- The fixed upper jaw of a clamp for 12.7 mm copper tube. It sets the tube's line for the cutter beside it.
- Datum: the tube's axis and the middle of the clamp's length.
- It rests on two steel ledges 4 mm above the axis. The gap between them is 50 wide; the recess over them is 86 wide. The clamp is 125 long.
- A lower jaw rises 5.7 mm to grip and presses with up to 1,870 N, centred 22 mm from the middle of the length. When closed, its face is 0.3 below the axis.
- Two 8 mm pins, fixed in this piece, guide the lower jaw. They stand at 50 mm along and 16 mm across, on opposite corners.
- Nothing may stand higher than 16 mm above the axis.
- The tube's end enters from either side. Thin walls must not be marked.
- Exchanged for other tube sizes. 240 a year.

The lower jaw tries to lift this die off its ledges, so screws carry the whole 1,870 N: four M6, 40 mm to each side of the middle. The push is off centre, so the nearer two take about 1,870/4 x (1 + 22/40) = 725 N each. Their heads are sunk 6 mm into wings 10 thick and end flush at 14 mm, under the limit of 16.

The body is 49.9 wide and drops between the ledges, which sets it sideways. Its groove is 12.7 across with its centre on the axis, and the face stops 0.3 above it. With the lower jaw closed a gap of 0.6 remains, so the force goes into the tube and not from jaw to jaw. A nearly full half-round spreads it and spares thin walls.

I mill it from 42CrMo4 and harden only the groove, where tube slides through. Both groove ends open at 45° to 15.7 for the tube's end. The two pin holes are ground for a press fit. Over the groove 7.6 mm of steel remain.

The model, in CadQuery:

```python
"""Upper die."""

import cadquery as cq

TUBE_D = 12.7
PLAY = 0.1  # slides
N7 = -0.02
CLEAR = {3: 3.4, 4: 4.5, 5: 5.5, 6: 6.6, 8: 9, 10: 11}  # ISO 273
COUNTERBORE = {4: 8, 5: 10, 6: 11, 8: 15, 10: 18}
CLAMP_L = 125
CLAMP_TOP = 14
DIE_W, DIE_WING_W, DIE_WING_T, DIE_SCREWS = 50, 86, 10, (80, 68)
DIE_PINS = [(-50, -16), (50, 16)]
DIE_PIN = (8, 36)
DIE_LEDGE = CLAMP_TOP - DIE_WING_T
DIE_GAP = 0.3
DIE_MOUTH = 1.5


def make_upper_die():
    """Its groove holds the tube on the cutter's axis."""
    face, ledge = DIE_GAP, DIE_LEDGE
    return (
        cq.Workplane("XY", origin=(0, 0, face))
        .rect(CLAMP_L, DIE_W - PLAY)
        .extrude(ledge - face)
        .union(
            cq.Workplane("XY", origin=(0, 0, ledge))
            .rect(CLAMP_L, DIE_WING_W - 1)
            .extrude(DIE_WING_T)
        )
        .cut(tube_groove())
        # Clearance holes, counterbored for ISO 4762 heads.
        .faces(">Z")
        .workplane(origin=(0, 0, 0))
        .rarray(*DIE_SCREWS, 2, 2)
        .cboreHole(CLEAR[6], COUNTERBORE[6], 6)
        .faces(">Z")
        .workplane(origin=(0, 0, 0))
        .pushPoints(DIE_PINS)
        .hole(DIE_PIN[0] + N7)
    )


def tube_groove():
    """The tube's room, with lead-ins for the tube's end."""
    end, r = CLAMP_L / 2, TUBE_D / 2
    return (
        cq.Workplane("XY")
        .polyline([
            (-end, 0),
            (-end, r + DIE_MOUTH),
            (-end + DIE_MOUTH, r),
            (end - DIE_MOUTH, r),
            (end, r + DIE_MOUTH),
            (end, 0),
        ])
        .close()
        .revolve(360, (0, 0, 0), (1, 0, 0))
    )


result = make_upper_die()
```
